A bin receives battery cells from a chute behind it and is later carried away by hand. This rear wall has to let cells in, yet keep them in when the bin is tilted a little.

Heights are above the table; distances are from the bin's rear end.
- The chute's edge is 42.3 mm high and 1 mm behind the bin. Cells roll off it forward and must not catch.
- The bin's floor, 3 mm thick, slopes down to the front at 4.5 degrees. Its top ends 30.6 mm high, 3 mm in front of the rear end.
- The acetal side walls are 66.2 mm apart.
- A locating strip, 1.5 mm thick, lies on the table below.
- Cells are 18.4 mm in diameter and weigh 47 g; up to 19 lie in the bin.

The machine builder needs 660 a year.

The height is a compromise between two neighbours. A lip above the chute's edge would stop cells on their way in. One lower than a cell's axis, 9.2 mm over the floor, would let them roll back out when the bin is carried.

I put the top at 41.3 mm, 1 mm under the chute. That leaves 41.3 − 30.6 = 10.7 mm over the floor, about 2 mm above the axis of a cell that leans on it.

The plate is 3 mm acetal, laser-cut to 66.2 x 23.3 mm, and welds to the sides like to like. It fills the 3 mm behind the floor. It reaches down to 18 mm above the table, well past the floor's underside, so it has enough edge to weld along and stays clear of the locating strip.

CAD program (build123d, mm):

```python
"""Bin back.

The origin is the middle of the rear face's lower edge, 18 mm above the table; z points up, y to the rear.
BIN_BACK_Z and CHUTE_Z are heights above the ground the machine stands on; the table's top is at 662.
"""

from build123d import *

BIN_W = 69.2
BIN_SIDE_T = 1.5
BIN_T = 3
BIN_BACK_Z = 680
CHUTE_Z = 704.3


def span(a0, a1, b0, b1, r=0, mode=Mode.ADD):
    """A rectangle between limits."""
    with Locations(((a0 + a1) / 2, (b0 + b1) / 2)):
        RectangleRounded(abs(a1 - a0), abs(b1 - b0), r, mode=mode) if r else Rectangle(abs(a1 - a0), abs(b1 - b0), mode=mode)


with BuildPart() as back:
    with BuildSketch(Plane.XZ):
        span(BIN_SIDE_T - BIN_W / 2, BIN_W / 2 - BIN_SIDE_T, 0, CHUTE_Z - 1 - BIN_BACK_Z)
    extrude(amount=BIN_T)

result = back.part
```
